The gripping surface of a prosthetic little finger is a pad that the wearer can replace, and it must also work a touchscreen. It sits on a bare metal fingertip; from the finger's end (X forward, Z to the back, mm) the seat is flat at Z −1.8 and runs from X −6.5 to −0.3, with a peg centred at X −3.3 whose neck is 1.6 × 3 and 1.6 high, under a head of 3.2 × 4.6 and 0.7 thick. Grooves 1.6 wide and 0.8 deep run 3.15 either side of the middle, from the rear edge to 3.2 short of the end. The pad carries 66 N, is washed in soapy water, and 60 are made a year.

Grip and touch together ask for a conductive, carbon-filled rubber, pressed in a two-part mould.

The pad is about 3.8 mm thick at its deepest and rounds off toward the fingertip. Spread over some 48 mm², 66 N is only 1.4 MPa, so the hold matters more than the strength.

Its hole copies the peg, undercut included. The rubber stretches off the mould's core and later over the peg's head, then closes round the neck. Under the head 1 to 1.5 mm of rubber remains, so metal doesn't reach the object.

A peg in the middle would let the edges peel when something drags across the finger. Two ribs, 1.6 mm wide and 0.8 mm high, therefore tuck into the tip's grooves. Around the peg's head 1.6 mm of rubber is left behind and at most 1.3 mm ahead, as the pad ends 0.4 mm short of the finger's end.

The model, in FreeCAD:

```python
"""Short pad."""

import FreeCAD as App
import Part
from FreeCAD import Vector
import math

PAD_LENGTH, PAD_Z = {65: 6.5, 70: 9, 75: 9}, -1.8
PAD_ROWS = ((-10, 4.9, -5.1, 2, 3), (-5.5, 4.7, -5.6, 2, 3), (-2.6, 4, -5.4, 2, 3), (-1, 2.6, -4.8, 1.8, 3), (-0.4, 1, -3.8, 1.2, 3))
PEG_ENDS, PEG_WIDTH, PEG_CORNER, PEG_BARB, PEG_Z = (1.6, 1.7), 4.6, 1.2, 0.8, (1.6, 2.3)  # its head: rubber left behind it, and how far it stops short of the finger's end
PAD_RIB_Y, PAD_RIB, PAD_RIB_SHORT = 3.15, (1.6, 0.8), 4  # the pad's edges, tucked behind the tip's lips: width, height, and how far the centre of their round front end lies short of the tip


def polar(radius, angle):
    return (radius * math.cos(math.radians(angle)), radius * math.sin(math.radians(angle)))


def faired(rows, count):
    """Rows at even steps, on curves that pass through the given ones without overshoot."""
    steps = [math.hypot(b[0] - a[0], max(abs(v - u) for u, v in zip(a[1:], b[1:]))) for a, b in zip(rows, rows[1:])]
    rates = [[(v - u) / h for u, v in zip(a, b)] for a, b, h in zip(rows, rows[1:], steps)]
    slopes = [rates[0], *([2 * p * q / (p + q) if p * q > 0 else 0 for p, q in zip(a, b)] for a, b in zip(rates, rates[1:])), rates[-1]]
    out = []
    for i in range(count):
        s, k = i * sum(steps) / (count - 1), 0
        while k < len(steps) - 1 and s > steps[k]:
            s, k = s - steps[k], k + 1
        t, h = s / steps[k], steps[k]
        out.append([(1 + 2 * t) * (1 - t) ** 2 * a + t * (1 - t) ** 2 * h * p + t * t * (3 - 2 * t) * b + t * t * (t - 1) * h * q
                    for a, b, p, q in zip(rows[k], rows[k + 1], slopes[k], slopes[k + 1])])
    return out


def hoop(points):
    curve = Part.BSplineCurve()
    curve.interpolate(Points=points, PeriodicFlag=True, Parameters=[float(k) for k in range(len(points) + 1)])
    return Part.Wire([curve.toShape()])


def limb(rows, count):
    """A smooth solid along X through rows (x, half width, z0, z1, n); n is 2 for an ellipse and 4 for a full section."""
    def section(x, half, z0, z1, n):
        ways = [polar(1, 15 * k - 90) for k in range(24)]
        reach = [(abs(c) ** n + abs(s) ** n) ** (-1 / n) for c, s in ways]
        return hoop([Vector(x, half * c * r, (z0 + z1) / 2 + (z1 - z0) / 2 * s * r) for (c, s), r in zip(ways, reach)])
    return Part.makeLoft([section(*row) for row in faired(rows, count)], True, False, False, 8)


def bar(p, q, width):
    """A straight strip with round ends about p and q."""
    along = (q - p).normalize() * (width / 2)
    side = Vector(-along.y, along.x, 0)
    return Part.Face(Part.Wire([
        Part.LineSegment(p - side, q - side).toShape(),
        Part.Arc(q - side, q + along, q + side).toShape(),
        Part.LineSegment(q + side, p + side).toShape(),
        Part.Arc(p + side, p - along, p - side).toShape(),
    ]))


def peg(length, x=0):
    """A peg under a tip that ends at x, with a barb all round"""
    (behind, ahead), (neck, head) = PEG_ENDS, PEG_Z
    back, size = x - length + behind, length - behind - ahead
    stem = Part.makeBox(size - 2 * PEG_BARB, PEG_WIDTH - 2 * PEG_BARB, neck,
                        Vector(back + PEG_BARB, PEG_BARB - PEG_WIDTH / 2, PAD_Z - neck))
    barb = Part.makeBox(size, PEG_WIDTH, head - neck, Vector(back, -PEG_WIDTH / 2, PAD_Z - head))
    corners = [e for e in barb.Edges if abs(e.Vertexes[0].Z - e.Vertexes[1].Z) > 0.1]
    return stem.fuse(barb.makeFillet(PEG_CORNER, corners))


def pad_ribs(length, x=0):
    """The pad's two edges, which lie in grooves behind the lips of a tip that ends at x"""
    width, height = PAD_RIB
    return [bar(Vector(x - length + width / 2, y, PAD_Z), Vector(x - PAD_RIB_SHORT, y, PAD_Z), width).extrude(Vector(0, 0, height))
            for y in (PAD_RIB_Y, -PAD_RIB_Y)]


def make_pad(length):
    """Conductive rubber pad; its origin is the finger's tip."""
    pad = limb(PAD_ROWS, 16)
    pad = pad.common(Part.makeBox(12, 12, 6, Vector(-length, -6, PAD_Z - 6)))
    pad = pad.fuse(pad_ribs(length))
    return pad.cut(peg(length))


result = make_pad(PAD_LENGTH[65])
Part.show(result)
```
